Design the hanging column between a manipulator's slewing spindle and its arm. The datum is its top face, which bolts up against the spindle's flange. That flange has a spigot 199.7 mm in diameter and 25 mm long. Eight M12 screws on a 250 mm circle come from below, through a 32 mm thick ring welded round the column's top; their 18 mm heads must pass beside the column. The arm's foot plate is welded on 644 mm below the datum.

The arm brings 8.2 kN m of bending and 6 kN of weight, and the tool hangs 3.5 m out. A 16 mm air hose comes down the middle and leaves sideways 594 mm below the datum; a 10 mm tube leaves at 81 mm, 225 degrees clockwise from it, seen from above. Two a year, indoors.

The spindle's flange is round and hoses run down inside, so a round tube is the natural choice. The screw heads leave room for 232 mm. I take 210 mm with a 15 mm wall in S355: 8.2 kN m on 418 cm³ is 20 MPa. The column's own bend then lowers the tool by only about 2 mm.

The tube is sawn to length. Once the ring is welded on, the top is faced and counterbored to 200 mm, so that weld distortion is cut away. The counterbore is 27 mm deep, 2 mm more than the spigot, so the faces meet first. It leaves 5 mm of wall, but the 32 mm ring backs it over the whole depth.

Each hose leaves through a 25 mm hole, which has room for a rubber grommet round the 16 mm hose.

The part in CadQuery (millimetres):

```python
"""Post. Its lower end lies on z = 0, and the brief's datum, the top face, at z = 644. POST_Z0 and POST_Z1 are the heights of these two ends above the floor."""

import cadquery as cq

SPIGOT_D = 200
SPIGOT_L = 25
POST_D, POST_WALL, POST_Z0, POST_Z1 = 210, 15, 2640, 3284
POST_PORT_D, POST_PORTS = 25, [(0, 3203), (225, 2690)]  # degrees from -Y, counterclockwise from above; height above the floor


def make_post():
    h, bore = POST_Z1 - POST_Z0, POST_D - 2 * POST_WALL
    post = (
        cq.Workplane("XY")
        .circle(POST_D / 2)
        .circle(bore / 2)
        .extrude(h)
        .faces(">Z")
        .workplane()
        .hole(SPIGOT_D, SPIGOT_L + 2)
        .faces(">Z")
        .edges(cq.selectors.RadiusNthSelector(0))
        .chamfer(1)
    )
    depth = POST_WALL + 5
    for turn, z in POST_PORTS:
        port = (
            cq.Workplane("XZ", origin=(0, -(POST_D / 2 - depth), z - POST_Z0))
            .circle(POST_PORT_D / 2)
            .extrude(depth)
            .rotate((0, 0, 0), (0, 0, 1), turn)
        )
        post = post.cut(port)
    return post


result = make_post()
```
